The battery box under our drone needs two side walls, 200 a year in all; one shape for left and right would save a drawing and a spare.

Measure from the wall's lower front corner. The floor is below and the lid 96.5 mm above it. The wall runs from the box's front face to the inner face of the rear door, 274.5 mm. The front wall stands between the two sides. Aluminium blocks, 6.35 mm square, fill the inner corners from floor to lid and can be bonded to. Outside, two upright bars that carry the box have M3 threads 83.5 and 192.5 mm from the front, 48 mm up.

The wall keeps gravel and wet grass from a 2.5 kg battery, which is strapped to the floor. If it shifts, allow 50 N sideways.

The outline follows from the neighbours, so the choices left are material and thickness. I take phenolic laminate, 1.5 mm thick, routed from sheet. It doesn't rust or conduct next to a battery, and it is light. The wall is held along its ends by bonded corner blocks and at mid-height by two screws, so it needs little stiffness of its own for a 50 N push.

The panel is a plain rectangle, 274.5 x 96.5 mm, with two 3.2 mm holes for the screws into the bars. Those screws also hold the wall in place while the bond cures.

The holes aren't quite central: they sit 0.75 mm aft of the panel's middle. The same panel still serves both sides, because it has no inner or outer face, and left and right take it with the same end forward.

The part in build123d (millimetres):

```python
"""Box side. Its origin is the middle of the lower edge: x runs aft and y up, so the lower front corner is at x = -137.25."""

from build123d import *

CLEAR = {2.5: 2.7, 3: 3.2}
BOX_L = 276
BOX_H = 100
PANEL_T, FLOOR_T = 1.5, 2
HANGER_SPAN = 109
HANGER_MID = 48
MIN = Align.MIN
MID = Align.CENTER
WALL_H = BOX_H - FLOOR_T - PANEL_T


def plate(outline, holes, thickness):
    with BuildPart() as part:
        with BuildSketch():
            add(outline)
            for d, places in holes.items():
                with Locations(*places):
                    Circle(d / 2, mode=Mode.SUBTRACT)
        extrude(amount=thickness)
    return part.part


def panel(width, height):
    with BuildSketch() as wall:
        Rectangle(width, height, align=(MID, MIN))
    return wall.sketch


def box_side_plan():
    return panel(BOX_L - PANEL_T, WALL_H), {CLEAR[3]: [(j * HANGER_SPAN / 2 + PANEL_T / 2, HANGER_MID) for j in (-1, 1)]}, PANEL_T


result = plate(*box_side_plan())
```
